- Foot brake lever of a park cart: turns the driver's push into a pull on the brake linkage.
- Datum: the pivot's axis, under the floor. Its sleeve is 22 mm outside.
- The linkage's fork, 8.3 mm wide inside, pulls rearward on an 8 mm pin, 75 mm above and 13 mm behind the datum. It needs 1.4 kN, and up to 26 mm of travel.
- The pad, 60 × 70 mm, is centred about 262 mm above and 75 mm ahead. It faces the driver, tilted 30 degrees upward. The foot gives 400 N.
- At rest the lever leans against the front face of a frame beam: 15 mm ahead, from 96 to 146 mm up. The beam extends rearward from there.
- It passes the floor, 150 mm up, through a slot 12 mm wide, and swings 20 degrees forward. From 73 to 84 mm ahead the slot widens to 64 mm, to let the pad through from below.
- A return spring hooks on 36 mm above and 4 mm ahead.
- An inductive brake switch faces the lever's left side from 2 mm away, 26 mm ahead and 133 mm up. The steel covers it at rest and leaves it as the brakes bite.
- Wet below the floor. 300 a year.

All points lie in one upright plane and the slot is narrow, so a flat plate does everything. I laser-cut it from 8 mm S355, which leaves 2 mm each side in the slot and 0.15 mm each side in the fork.

The push acts 264 mm from the pivot and the link 75 mm, so 400 N gives 400 × 264 / 75 = 1.4 kN. The arm is 28 mm wide. Just above the link's lobe it bends with about 70 N m, which on 8 × 28 mm is 66 MPa.

The arm's back edge runs straight up the beam's face, so the beam is the rest stop. The lobe for the link reaches back underneath, with its top 88 mm up, 8 mm below the beam. Above the floor the plate cranks 30 degrees forward, and its back edge carries the pad.

The pivot hole is 22.2 mm, for welding in the sleeve. The pin's hole is 8.3 mm and the spring's 8 mm. After welding, the lever is powder-coated against the wet. The coat adds about 0.1 mm a side, which leaves 0.05 mm each side in the fork. Rolled plate can come 0.3 mm too thick, so the lobe is first ground down to 8 mm where the fork sits.

CAD program (build123d, mm):

```python
"""Brake lever. The origin lies on the pivot's axis, midway through the plate; x points rearward and y up."""

from math import acos, cos, radians, sin, tan
from build123d import *

RAIL = (30, 50, 2, 4)
SLEEVE_D = 22
PEDAL_T = 8
PEDAL_W = 28
PEDAL_KNEE = 158
PEDAL_CRANK = 30
PEDAL_PAD = (60, 70, 120)
PEDAL_CABLE = (13, 75)
PEDAL_SPRING = (-4, 36)
Z = Vector(0, 0, 1)


def sind(angle):
    return sin(radians(angle))


def cosd(angle):
    return cos(radians(angle))


def tand(angle):
    return tan(radians(angle))


def path_edges(points, radii, closed=False):
    """Straights and arcs through these corners, each rounded with its radius."""
    points, corners = [Vector(p) for p in points], []
    for k, (p, r) in enumerate(zip(points, radii)):
        if not r:
            corners.append((p, None, p))
            continue
        back, on = (points[k - 1] - p).normalized(), (points[(k + 1) % len(points)] - p).normalized()
        half = acos(back.dot(on)) / 2
        corners.append((p + back * (r / tan(half)), p + (back + on).normalized() * (r / sin(half) - r), p + on * (r / tan(half))))
    edges = []
    for k, (start, middle, end) in enumerate(corners):
        if middle is not None:
            edges.append(Edge.make_three_point_arc(start, middle, end))
        following = corners[(k + 1) % len(corners)][0]
        if (closed or k < len(corners) - 1) and (following - end).length > 1e-4:
            edges.append(Edge.make_line(end, following))
    return edges


def outline(corners, inset=0):
    """A face from corners (u, v) or (u, v, radius), drawn in by inset all round."""
    points = [Vector(*c[:2]) for c in corners]
    ways = [(b - a).normalized() for a, b in zip(points, points[1:] + points[:1])]
    hand = 1 if sum(a.cross(b).Z for a, b in zip(points, points[1:] + points[:1])) > 0 else -1
    moved, radii = [], []
    for k, c in enumerate(corners):
        a, b = Z.cross(ways[k - 1]) * hand, Z.cross(ways[k]) * hand
        moved.append(points[k] + (a + b) * (inset / (1 + a.dot(b))))
        radii.append(c[2] - (inset if a.cross(b).Z * hand > 0 else -inset) if len(c) > 2 else 0)
    return Face(Wire(path_edges(moved[::hand], radii[::hand], closed=True)))


def polar(r, angle, z=0):
    return Vector(r * cosd(angle), r * sind(angle), z)


PAD_WAY = polar(1, 90 + PEDAL_CRANK)
LEVER_BACK, LEVER_FRONT = Vector(-RAIL[0] / 2, PEDAL_KNEE), Vector(-RAIL[0] / 2 - PEDAL_W, PEDAL_KNEE - PEDAL_W * tand(PEDAL_CRANK / 2))


def plate(corners, thickness, holes=(), windows=()):
    """A flat piece about z = 0, with holes (x, y, diameter) and windows (corners)."""
    with BuildPart() as flat:
        with BuildSketch():
            add(outline(corners))
            for x, y, d in holes:
                with Locations((x, y)):
                    Circle(d / 2, mode=Mode.SUBTRACT)
            for window in windows:
                add(outline(window), mode=Mode.SUBTRACT)
        extrude(amount=thickness / 2, both=True)
    return flat.part


tip, chin = LEVER_BACK + PAD_WAY * (PEDAL_PAD[2] + 25), LEVER_FRONT + PAD_WAY * (PEDAL_PAD[2] - 10)
x, y = (v + 13 for v in PEDAL_CABLE)
corners = [(19, -19, 18), (x, y, 11), (LEVER_BACK.X, y, 6), (LEVER_BACK.X, LEVER_BACK.Y, 20), (tip.X, tip.Y), (chin.X, chin.Y, 10), (LEVER_FRONT.X, LEVER_FRONT.Y, 20), (LEVER_FRONT.X, 35, 30), (-14, -19, 18)]

result = plate(corners, PEDAL_T, [(0, 0, SLEEVE_D + 0.2), (*PEDAL_CABLE, 8.3), (*PEDAL_SPRING, 8)])
```
